Design the holder for a rack of pipette tips in a robot's deck. The user drops the rack in from above and lifts it out again with two fingers.

The rack is 127.76 x 85.48 mm and 55.3 high. Take its centre and the deck's top as datum. The deck is 8 thick. Its window is 131.5 x 89.3, widened in the middle of each short end to 155.5 overall for a width of 39. The holder goes below the deck, with a gasket that is 1.2 thick when squeezed, because spills must not get past. The base plate is 120 below the deck's top, and a power supply on it, under part of the holder, reaches up to 66 below the deck's top.

The nozzle comes down no lower than the deck's top, so the rack must not end below that level. It presses with 25 N and must find each tip, so the rack may lie at most half a millimetre off centre along either side. Wiped with 70% alcohol; 600 a year.

Position matters most here. A pocket cast at 128.5 x 86.3 would leave the rack 0.37 and 0.41 mm a side. A casting from a silicone mould strays by some 0.3 mm on such a length, which can add 0.15 mm, and the 3.4 holes for the M3 screws let the holder itself shift 0.2 mm. The rack could then lie 0.72 and 0.76 mm off centre, past the half millimetre allowed. The pocket is therefore cast 1 mm narrower each way and, once painted, milled to 128.3 x 86.0, at most 0.1 over, which leaves the rack no more than 0.32 and 0.31 mm a side. A 0.8 chamfer at the top leads it in. The pocket's corners have a radius of 2.5, because a 5 mm cutter has to reach the floor, 44.8 down; the rack's own corners, rounded to about 3, clear them. The milled walls are bare polyurethane, to be wiped with alcohol but not soaked in it.

The screw holes are drilled in the same setting as the pocket, which keeps their play free for centring. A setting block that fits the deck's window and the pocket centres the holder to within 0.15 mm, and stays in until the screws are tight, so the rack lies at most 0.47 and 0.46 mm off centre. The floor is 54 below the deck's top, so the rack stands 1.3 proud, within the nozzle's reach.

The pocket is a closed tub with 3 mm walls and floor, so a spill stays inside. At each short end a notch 36 wide and 12 deep runs down to the floor, giving a finger room beside the rack.

A 4 mm flange round the top presses the gasket against the deck. Four M3 screws on an 80 x 102 pattern go up through it from below, which keeps screw heads out of the wiped area.

Polyurethane cast in a silicone mould, then painted, gives tub, notches and flange in one piece. For 600 a year that avoids a steel tool.

The part in CadQuery (millimetres):

```python
"""Tip nest. The rack's centre is at x = y = 0, the deck's top at z = 172."""

import cadquery as cq

DECK_Z = 172
DECK_T = 8
UNDER = DECK_Z - DECK_T
NEST = (128.3, 86.0)  # milled after painting, at most 0.1 over
NEST_FLOOR = 118
GASKET_GAP = 1.2
NEST_TOP = UNDER - GASKET_GAP
NEST_HOLES = (80, 102)
CLEARANCE = 3.4  # M3


def pads(w, h, r, start, end):
    return (
        cq.Workplane("XY", origin=(0, 0, start))
        .rect(w, h)
        .extrude(end - start)
        .edges("|Z")
        .fillet(r)
    )


def nest_outline(grow, r, start, end):
    """The rack's footprint with a finger notch at each end."""
    rack = pads(NEST[0] + 2 * grow, NEST[1] + 2 * grow, r, start, end)
    notches = pads(NEST[0] + 24 + 2 * grow, 36 + 2 * grow, 6 + grow, start, end)
    return rack.union(notches)


def nest_flange(start, end):
    return nest_outline(6, 7, start, end).union(pads(94, 112, 5, start, end))


body = (
    nest_outline(3, 4, NEST_FLOOR - 3, NEST_TOP - 4)
    .union(nest_flange(NEST_TOP - 4, NEST_TOP))
    .cut(nest_outline(0, 2.5, NEST_FLOOR, NEST_TOP))  # SBS nest, its corners left by a 5 mm cutter
)

rim = body.faces(">Z").val().innerWires()[0].Edges()
body = body.newObject(rim).chamfer(0.8)

result = (
    body.faces(">Z")
    .workplane(origin=(0, 0, 0))
    .rect(*NEST_HOLES, forConstruction=True)
    .vertices()
    .hole(CLEARANCE)
)
```
